A sprung clip holds a syringe's finger flange against the end wall of a pump. This part carries the clip through the wall. Distances are from the wall's outer face, with a 2 mm flange in place.

- Clip: plastic, from 2 to 5.4 mm outside, with a 3.96 mm press bore and a recess 6.8 across and 1.2 deep in its front. Nothing may stand out of that front.
- Wall: a 4.25 mm hole with a rubber seal, whose own hole is 3.88 mm and which must not be cut on fitting.
- Inside: a spring from 2.55 to 11.2 mm, then a 0.8 mm washer that has to be held.
- Guide: a 4.25 mm bore from 16 to 27 mm.
- An optical sensor at 27 mm reads the inner end without contact.
- Motion: 1.3 mm inward, 2 mm outward; pull up to 8 N.
- Wiped with ethanol and bleach. 10,000 yearly.

Since the outer end is wiped with bleach every day, I use 316 stainless. A headed pin with one groove is quick to turn from 7 mm bar on an automatic lathe, though about two thirds of the metal is wasted. Cold heading would save most of that, but it can't form the groove, and 10,000 pins a year hardly pay for its dies.

The shank is 4 mm, to press into the clip and slide in the guide. The head, 6.5 x 1.2 mm, fills the recess flush and takes the spring's pull, so the press fit does not have to.

The washer ends 12 mm inside the wall's face, and the head's underside lies 4.2 mm outside it. A groove 16.2 mm from the head, 3.2 mm across and 0.65 wide, therefore takes a standard E-clip behind the washer.

A length of 29 mm puts the end 2.2 mm from the sensor. With the clip fully in, 0.9 mm remains, so they never touch. The last 1.2 mm tapers at 20 degrees and opens the seal instead of cutting it. The groove has to pass the seal as well. Its edges stand 0.06 mm proud of the seal's hole all round, and left sharp they could nick it. I therefore round both by 0.1 mm: each round starts at 3.8 mm across, inside the 3.88 mm hole, and 0.3 mm of flat wall is left to hold the E-clip.

The model, in FreeCAD:

```python
"""Clip stem. z = 0 is the head's underside, 4.2 mm outside the wall's face; z points outward."""

import FreeCAD as App
import Part
from FreeCAD import Vector
from math import radians, tan

LEAD_IN = 20
ROD_D = 4
STEM_L = 29
STEM_SEAT = 16.2
PIN_HEAD = (6.5, 1.2)
CLIP_GROOVE = (3.2, 0.65)
GROOVE_R = 0.1  # on the groove's edges, which pass the seal
PIN_LEAD = 1.2


def post(d, z0, z1, taper=0):
    """A round bar, d across at z0, that narrows by taper degrees a side toward z1."""
    base, axis, high = Vector(0, 0, z0), Vector(0, 0, z1 - z0), abs(z1 - z0)
    if taper:
        return Part.makeCone(d / 2, d / 2 - high * tan(radians(taper)), high, base, axis)
    return Part.makeCylinder(d / 2, high, base, axis)


def groove(d, z0, z1):
    return post(d + 3, z0, z1).cut(post(d, z0, z1))


length = STEM_L
seat = STEM_SEAT

head = post(PIN_HEAD[0], 0, PIN_HEAD[1])
rod = post(ROD_D, 0, PIN_LEAD - length)
lead = post(ROD_D, PIN_LEAD - length, -length, LEAD_IN)
pin = head.multiFuse([rod, lead]).removeSplitter()
pin = pin.cut(groove(CLIP_GROOVE[0], -seat, -seat - CLIP_GROOVE[1]))

# the groove's two outer edges
middle = -seat - CLIP_GROOVE[1] / 2
rims = [e for e in pin.Edges if isinstance(e.Curve, Part.Circle)
        and abs(e.Curve.Radius - ROD_D / 2) < 0.01 and abs(e.Curve.Center.z - middle) < CLIP_GROOVE[1]]
pin = pin.makeFillet(GROOVE_R, rims)

result = pin.removeSplitter()
Part.show(result)
```
